A glue barrel 49 mm across and 188 mm long, about 0.6 kg when full, rides upright at the left of a fast-moving dispensing head, and this piece carries it. Measured from the barrel's axis and the top face of the outlet fitting under it, the head plate's rear face is 41 mm back, its edge 27 mm to the right, and its two M4 screws, which come from the front, are 39 mm to the right and 21.8 and 43.8 mm up; 28 mm are free behind the plate, but above it, from 119 mm up, a belt housing that the head slides past begins 26 mm to the right and 35 mm back. The barrel's M14 neck is 16 mm long and screws 10 mm deep into the fitting, which stays in place on two M3 screws 14.5 mm ahead of and behind the axis while the barrel is unscrewed and lifted out; an emergency stop adds 18 N fore and aft, and 200 are needed a year.

The barrel needs a seat at its foot and a guide higher up, or it would rock on its neck. One strip bent into a C gives both, with its back in the plane behind the head plate.

The neck decides the thickness. Of its 16 mm, 10 go into the fitting, so the seat may take at most 6. Sheet of 4.76 mm leaves 1.24 mm under the barrel's shoulder, and the neck reaches its seal first. The same thickness holds the M4 and M3 threads without nuts.

It is 5052-H32, which bears bending at an inside radius of 7.5 mm; it is cut by laser and tapped in a jig. The ring's top is 157 mm above the seat, with a 49.8 mm hole, so the barrel lifts out freely.

A tab 41 mm high reaches behind the head plate to the two screws. An emergency stop bends it with 18 N x 39 mm / 125 mm³ at the holes, about 6 MPa.

CAD program (build123d, mm):

```python
"""Left barrel bracket. The origin is on the barrel's axis in the seat's top face, 4.76 mm above the top face of the outlet fitting; +y is to the rear."""

from build123d import *

PLATE = 4.76
BEND_R, PLATE_R = 2, 7.5
BARREL_X = 93
BARREL_D = 49
BARREL_Z = 895
BARREL_RING_Z = 1052
BARREL_STEP = 41
BARREL_WEB, BARREL_HOLES = 46, [(54, 912), (54, 934)]
OUTLET_HOLES = [(0, -14.5), (0, 14.5)]


def shifted(points, dx, dy):
    return [(x + dx, y + dy) for x, y in points]


def level(z):
    return Plane.XY.offset(z)


def front(y):
    return Plane.XZ.offset(-y)


def side(x):
    return Plane.YZ.offset(x)


def block(x0, x1, y0, y1, z0, z1, mode=Mode.ADD):
    with Locations(((x0 + x1) / 2, (y0 + y1) / 2, (z0 + z1) / 2)):
        Box(abs(x1 - x0), abs(y1 - y0), abs(z1 - z0), mode=mode)


def bosses(plane, points, diameter, length, mode=Mode.ADD):
    with BuildSketch(plane) as sketch:
        with Locations(*points):
            Circle(diameter / 2)
    extrude(sketch.sketch, amount=length, dir=plane.z_dir, mode=mode)


def holes(plane, points, diameter, length):
    bosses(plane, points, diameter, length, Mode.SUBTRACT)


def outline(plane, corners):
    """A sketch through corners (x, y) or (x, y, radius)."""
    with BuildSketch(plane) as sketch:
        Polygon(*[c[:2] for c in corners], align=None)
        for x, y, radius in sorted((c for c in corners if len(c) == 3), key=lambda c: c[2]):
            fillet(sketch.vertices().sort_by_distance((x, y, 0))[0], radius)
    return sketch.sketch


def prism(plane, corners, length, mode=Mode.ADD):
    extrude(outline(plane, corners), amount=length, dir=plane.z_dir, mode=mode)


def folded(plane, line, thickness, length, radius=BEND_R):
    """Bent sheet that lies left of the line; a third number at a corner is its own inside radius."""
    points = [Vector(*p[:2]) for p in line]
    lefts = [(b - a).normalized().rotate(Axis.Z, 90) for a, b in zip(points, points[1:])]
    near, far = [line[0]], [tuple(points[0] + lefts[0] * thickness)[:2]]
    for corner, point, a, b in zip(line[1:], points[1:], lefts, lefts[1:]):
        inside = corner[2] if len(corner) == 3 else radius
        other, turns_left = point + (a + b) * (thickness / (1 + a.dot(b))), a.cross(b).Z > 0
        near.append((point.X, point.Y, inside + thickness * turns_left))
        far.append((other.X, other.Y, inside + thickness * (not turns_left)))
    prism(plane, [*near, line[-1], tuple(points[-1] + lefts[-1] * thickness)[:2], *far[::-1]], length)


ORIGIN = [(0, 0)]


def make_right_barrel_bracket():
    """The outlet fitting stays screwed under the seat; the barrel unscrews from it and lifts out through the ring."""
    x, top, tab = BARREL_WEB / 2, BARREL_RING_Z - BARREL_Z, BARREL_HOLES[0][0] - 9 - BARREL_X
    with BuildPart() as part:
        folded(side(-x), [(0, top - PLATE), (BARREL_STEP, top - PLATE), (BARREL_STEP, 0), (0, 0)], PLATE, BARREL_WEB, PLATE_R)
        bosses(level(top), ORIGIN, BARREL_D + 15, -PLATE)
        bosses(Plane.XY, ORIGIN, BARREL_WEB, -PLATE)
        block(tab, -x, BARREL_STEP, BARREL_STEP + PLATE, BARREL_HOLES[0][1] - 7 - BARREL_Z, BARREL_HOLES[1][1] + 12 - BARREL_Z)
        holes(level(top), ORIGIN, BARREL_D + 0.8, -PLATE)
        holes(Plane.XY, ORIGIN, 14.8, -PLATE)
        holes(Plane.XY, OUTLET_HOLES, 3, -PLATE)
        holes(front(BARREL_STEP), shifted(BARREL_HOLES, -BARREL_X, -BARREL_Z), 4, -PLATE)
    return part.part


right = make_right_barrel_bracket()
with BuildPart() as part:
    mirror(right, Plane.YZ)

result = part.part
```
